The screw drive of a powered leg is built between two equal plates, 46 mm apart. Please design the plate; we need ten a year.

Datum: the drive's lower pivot, x forward, z up along the screw.

- Pivot: an 8 mm pin in a bush of 10 mm outside diameter.
- Three cross pieces enter with tabs, each with an M3 screw either side at the tab's height. Nut support: tab 9.94 x 6.94 mm at (10, 80.5), screws 17 apart. Upper motor mount: 6.44 x 5.94 at (−13, 96), screws 13.5 apart. Lower motor mount: 6.44 x 5.94 at (−6.8, 18), screws 12.6 apart.
- Top block: rests on the upper edge at z = 127, from x = −3 to 23, with two M2.5 screws from above at x = 6 and 14.
- Circuit boards: M3 threads, three by three, 11.7 mm apart, centred on (−2, 53.5).

Each plate carries half of the drive's 2,440 N: downward from the nut support, or upward from the top block.

Half of 2,440 N is little for a plate, so its details set the thickness. M2.5 threads in the top edge need metal on both sides: 5 mm leaves 1.25 mm each. The pivot's bush then bears with 1,220 / (8 × 5) = 31 MPa.

I mill it from 6061-T6, with holes, windows and outline in one set-up, since the windows and the upper edge place the bearings and the motor relative to the pivot. The windows leave the tabs 0.06 mm of play, so downward thrust passes from tab to window. Upward thrust pulls on the two M2.5 screws, with 610 N each.

The outline starts as an eye of 12 mm radius round the bush and widens to 49 mm, enough for the windows of nut support and motor mounts. Across the eye 14 x 5 mm remains, with 17 MPa.

The board grid is tapped through. A second, closer grid and two holes near the top offer more M3 threads.

The model, in CadQuery:

```python
"""Side plate, drawn flat from the lower pivot: x is forward, y is the brief's z, up along the screw, and z runs through the thickness."""

import math
import cadquery as cq

LEAD_IN = 0.4  # chamfer on the pivot's bore
PITCH = {2: 0.4, 2.5: 0.45, 3: 0.5, 4: 0.7, 5: 0.8, 6: 1}
CLEAR = {2: 2.4, 2.5: 2.9, 3: 3.4, 4: 4.5, 5: 5.5, 6: 6.6}
PIVOT_PIN = 8
BUSH_WALL = 1
SCREW_X = 10
PLATE_T, PLATE_EYE = 5, 12
PLATE_TOP, PLATE_FRONT, PLATE_FRONT_Z, PLATE_REAR, PLATE_REAR_Z = 127, 23, 60, -26, (62, 99)
TOP_BLOCK_L = 26
TOP_BLOCK_H = 7.5
TOP_SCREW_PITCH = 8
GRID, GRID_PITCH = (-2, 53.5), 11.7  # M3 mounting grid
UPPER_GRID, UPPER_GRID_PITCH, TOP_HOLES_Z = (5, 109.7), (9.6, 6.4), 121.5
# x, z, w, h, pitch: a window's place and size, and the distance between the two screws beside it
SUPPORT = (SCREW_X, 80.5, 10, 7, 17)
UPPER_MOUNT = (-13, 96, 6.5, 6, 13.5)
LOWER_MOUNT = (-6.8, 18, 6.5, 6, 12.6)
WINDOW_CORNER = 1.1
SIDES = (-1, 1)


def tangent(x, y, side):
    """The point where a line from (x, y) touches the eye, anticlockwise (1) or clockwise (-1) of the line to its centre."""
    angle = math.atan2(y, x) + side * math.acos(PLATE_EYE / math.hypot(x, y))
    return PLATE_EYE * math.cos(angle), PLATE_EYE * math.sin(angle)


def tapped(d, grip):
    """Blind thread down from the origin along y, for a screw that enters by grip: tapped two pitches further, and drilled two more."""
    core, thread = (d - PITCH[d]) / 2, grip + 2 * PITCH[d]
    drilled = thread + 2 * PITCH[d]
    tip = drilled + core * math.tan(math.radians(20))
    return (
        cq.Workplane("XY")
        .polyline([(0, 0), (d / 2, 0), (d / 2, -thread), (core, -thread), (core, -drilled), (0, -tip)])
        .close()
        .revolve(360, (0, 0), (0, 1))
    )


TOP_SCREWS = [SCREW_X + k * TOP_SCREW_PITCH / 2 for k in SIDES]
PLATE_GRID = [(GRID[0] + i * GRID_PITCH, GRID[1] + k * GRID_PITCH) for i in (-1, 0, 1) for k in (-1, 0, 1)]
PLATE_GRID += [(UPPER_GRID[0] + i * UPPER_GRID_PITCH[0], UPPER_GRID[1] + k * UPPER_GRID_PITCH[1]) for i in (-1, 0, 1) for k in (-1, 0, 1)]
PLATE_GRID += [(SCREW_X + s * SUPPORT[4] / 2, TOP_HOLES_Z) for s in SIDES]

plate = (
    cq.Workplane("XY")
    .moveTo(*tangent(PLATE_FRONT, PLATE_FRONT_Z, -1))
    .lineTo(PLATE_FRONT, PLATE_FRONT_Z)
    .lineTo(PLATE_FRONT, PLATE_TOP)
    .lineTo(PLATE_FRONT - TOP_BLOCK_L, PLATE_TOP)
    .lineTo(PLATE_REAR, PLATE_REAR_Z[1])
    .lineTo(PLATE_REAR, PLATE_REAR_Z[0])
    .lineTo(*tangent(PLATE_REAR, PLATE_REAR_Z[0], 1))
    .threePointArc((0, -PLATE_EYE), tangent(PLATE_FRONT, PLATE_FRONT_Z, -1))
    .close()
    .extrude(PLATE_T)
)
for x, y, r in ((PLATE_FRONT, PLATE_FRONT_Z, 40), (PLATE_REAR, PLATE_REAR_Z[1], 5), (PLATE_REAR, PLATE_REAR_Z[0], 40)):
    plate = plate.edges(cq.selectors.NearestToPointSelector((x, y, PLATE_T / 2))).fillet(r)

for x, z, w, h, pitch in (SUPPORT, UPPER_MOUNT, LOWER_MOUNT):
    window = cq.Workplane("XY").center(x, z).rect(w, h).extrude(PLATE_T).edges("|Z").fillet(WINDOW_CORNER)
    screws = cq.Workplane("XY").pushPoints([(x + s * pitch / 2, z) for s in SIDES]).circle(CLEAR[3] / 2).extrude(PLATE_T)
    plate = plate.cut(window).cut(screws)

plate = plate.cut(cq.Workplane("XY").pushPoints(PLATE_GRID).circle(3 / 2).extrude(PLATE_T))  # M3

bore = PIVOT_PIN + 2 * BUSH_WALL
plate = plate.faces(">Z").workplane(origin=(0, 0, PLATE_T)).cskHole(bore, bore + 2 * LEAD_IN, 90)

for x in TOP_SCREWS:
    plate = plate.cut(tapped(2.5, 12 - TOP_BLOCK_H).translate((x, PLATE_TOP, PLATE_T / 2)))

result = plate
```
